Dirty water and air rise into the scrubber's tank through an upright pipe, 38.1 mm outside with a 3 mm wall. We want to catch the litter there and lift it out by hand, 50 sets a year.

On the pipe goes a rubber return bend with sockets for a 38 mm pipe, 18 deep. It sends the flow down again 52 mm to the robot's right. The vacuum's air intake stands 102 mm ahead of the pipe and mustn't be splashed.

Everything comes out through the tank's opening, which reaches 51 mm left, 113 right, 51 behind and 157 ahead of the pipe's axis, with 24 mm corners. A clear dome closes it; its ceiling is 78 mm above the pipe's end. Cold water and mild detergent only.

Sleeve, box and splash wall in one piece have undercuts and long slots, so at 50 a year I print it in PETG, upright.

The sleeve slips over the pipe with 0.55 mm of play a side and closes in a 45 degree cone, which rests on the pipe's end and prints without support. Above it a neck of 38.1 takes the bend, so basket and bend lift out together.

The box is 140 x 80 with 2.4 mm walls, set 31 mm to the right so that the flow falls inside it. It clears the opening by 11 or more. The front wall is closed and 114 high, to shield the intake, and ends about 9 below the dome. The rear is 76 high with fifteen 3 mm slots, 60 tall: 2,700 mm² against the pipe's 809, so half of them may clog. Fifteen 4 mm holes drain the floor.

The part in CadQuery (millimetres):

```python
"""Debris basket. The origin lies on the pipe's axis, level with the basket's underside and 44.55 below the pipe's end; +x is the robot's left, +y its rear."""

import cadquery as cq

SIDES = (1, -1)  # left, right
TANK_HALF = 238
TANK_WS = {1: 250, -1: 226}  # dirty on the left, clean on the right: 32 litres each
TANK_XS = {s: s * (TANK_HALF - TANK_WS[s] / 2) for s in SIDES}
PIPE_D = 38.1
PIPE_WALL = 3
SUCTION = (144, 312)


def block(w, d, z0, z1, x=0, y=0, r=0):
    """An upright block, with corners of radius r."""
    body = cq.Workplane(origin=(x, y, z0)).rect(w, d).extrude(z1 - z0)
    return body.edges("|Z").fillet(r) if r else body


BASKET_W, BASKET_L, BASKET_R, BASKET_H, SPLASH_H, BASKET_WALL, BASKET_SLEEVE = 140, 80, 16, 76, 114, 2.4, 44
BASKET_PLAY, BASKET_NECK = 0.55, BASKET_SLEEVE + 6
RETURN_PITCH = 52
RETURN_SOCKET = 18

r, t, x, y = PIPE_D / 2, BASKET_WALL, TANK_XS[1] - SUCTION[0], BASKET_L / 2
bore, way, top = r + BASKET_PLAY, r - PIPE_WALL, BASKET_NECK + RETURN_SOCKET
riser = [(bore, 0), (bore + t, 0), (bore + t, BASKET_NECK), (r, BASKET_NECK), (r, top - 1), (r - 1, top), (way, top), (way, BASKET_SLEEVE + bore - way), (bore, BASKET_SLEEVE)]

splash = (
    cq.Workplane("YZ")
    .polyline([(0, SPLASH_H), (y - BASKET_R, BASKET_H), (y, BASKET_H), (y, SPLASH_H)])
    .close()
    .extrude(BASKET_W, both=True)
)
slots = cq.Workplane(origin=(x, y, BASKET_H / 2)).rarray(7, 1, 15, 1).box(3, 4 * t, BASKET_H - 16)
drains = (
    cq.Workplane()
    .pushPoints([(u - RETURN_PITCH - 10, v) for u in range(-20, 21, 10) for v in (10, 20, 30)])
    .circle(4 / 2)
    .extrude(2 * t, both=True)
)

basket = (
    block(BASKET_W, BASKET_L, 0, SPLASH_H, x, r=BASKET_R)
    .cut(block(BASKET_W - 2 * t, BASKET_L - 2 * t, t, SPLASH_H, x, r=BASKET_R - t))
    .cut(splash)
    .cut(cq.Workplane().circle(bore).extrude(t))
    .union(cq.Workplane("XZ").polyline(riser).close().revolve(360, (0, 0, 0), (0, 1, 0)))
    .cut(slots)
    .cut(drains)
)

result = basket
```
